- Job: the axle of one suspension arm, held in two panels, which it must also pull together onto a spacer web 0.2 mm narrower than their gap.
- All depths are from the outer face of the outer panel, the only side from which it can be fitted or removed.
- 0 to 9.53 mm: outer panel, 12 mm bore, 90° countersink to 16.4 mm. Nothing may stand out of this face.
- 9.53 to 54.5 mm: the gap. Two bronze bushes of 12 mm bore turn here, centred at 19.9 and 44.1 mm.
- 54.5 to 59.5 mm: a 12 mm seat in the inner panel, then an 8.7 mm hole, then an M6 thread from 63.1 to 68 mm.
- Loads across it: up to 4.7 kN at a bush, 2.6 kN at the outer panel.
- 160 a year; slow 7° swing, dry.

The pin has to be bearing, beam and draw-bolt at once. The outer panel's 2.6 kN acts 13 mm from the first bush, so the bending is 34 N·m and the stress in a 12 mm shank about 200 MPa. 42CrMo4 bar at 30 HRC takes that with a wide margin and needs no heat treatment after machining.

It is turned, and the shank ground to 11.96 mm to run in the bushes. A neck of 11.4 mm under the head lets the grinding wheel run out.

The countersunk head sits flush and pulls on the outer panel while the M6 stud pulls on the inner. For that, the shank must never bottom: it ends at 58.9 mm, 0.6 mm short of the seat's floor, and closing the web's play uses 0.2 mm of it. The stud's thread runs from 60.9 to 69.4 mm, so it fills the nut. A 5 mm hexagon socket, 4 mm deep, drives it from outside.

The part in CadQuery (millimetres):

```python
"""Pivot pin."""

import math

import cadquery as cq

SLAB = 9.53
STUD_RELIEF_D, STUD_RELIEF = 4.7, 2  # behind an M6 thread
LEAD = 0.5
OUTER_Y = 149
INNER_Y = 94.5
FORK = OUTER_Y - INNER_Y - SLAB  # the gap between the two panels of a side
BUSH = (12, 16, 20, 20, 2)  # ISO 2795 bore, outside, length, flange, its thickness
PIN_PLAY, PIN_SEAT, PIN_SHORT, PIN_STUD, PIN_NECK_D, PIN_NECK = 0.04, 5, 0.6, 10.5, 11.4, 4
PIN_HEAD_D, PIN_LAND, PIN_KEY, PIN_SOCKET = 16, 0.2, 5, 4  # countersunk, with a hexagon socket
PIN_SINK_D = PIN_HEAD_D + 2 * PIN_LAND
PIN_L = SLAB + FORK + PIN_SEAT - PIN_SHORT  # its head and its nut draw both panels onto the web


def turned(points):
    """A solid of revolution about z, through (diameter, z) points."""
    return (
        cq.Workplane("XZ")
        .polyline([(d / 2, z) for d, z in points])
        .close()
        .revolve(360, (0, 0), (0, 1))
    )


def blind(d, depth):
    """A blind drilled hole down from z = 0."""
    return turned([(0, 0), (0, -depth - 0.3 * d), (d, -depth), (d, 0)])


PIN_PILOT_D, PIN_PILOT = PIN_KEY + 0.1, PIN_SOCKET + 2

d, tip, thread_end = BUSH[0] - PIN_PLAY, -PIN_L - PIN_STUD, -PIN_L - STUD_RELIEF
pin = turned([
    (0, tip), (4.6, tip), (6, tip + 0.7), (6, thread_end),
    (STUD_RELIEF_D, thread_end), (STUD_RELIEF_D, -PIN_L),
    (d - 2 * LEAD, -PIN_L), (d, LEAD - PIN_L), (d, -PIN_NECK),
    (PIN_NECK_D, -PIN_NECK), (PIN_NECK_D, (PIN_NECK_D - PIN_SINK_D) / 2),
    (PIN_HEAD_D, -PIN_LAND), (PIN_HEAD_D, 0), (0, 0),
])

corner = PIN_KEY / 2 / math.cos(math.radians(30))
hexagon = [
    (corner * math.cos(math.radians(a)), corner * math.sin(math.radians(a)))
    for a in range(0, 360, 60)
]
socket = cq.Workplane("XY").polyline(hexagon).close().extrude(-PIN_SOCKET)

result = pin.cut(blind(PIN_PILOT_D, PIN_PILOT)).cut(socket)
```
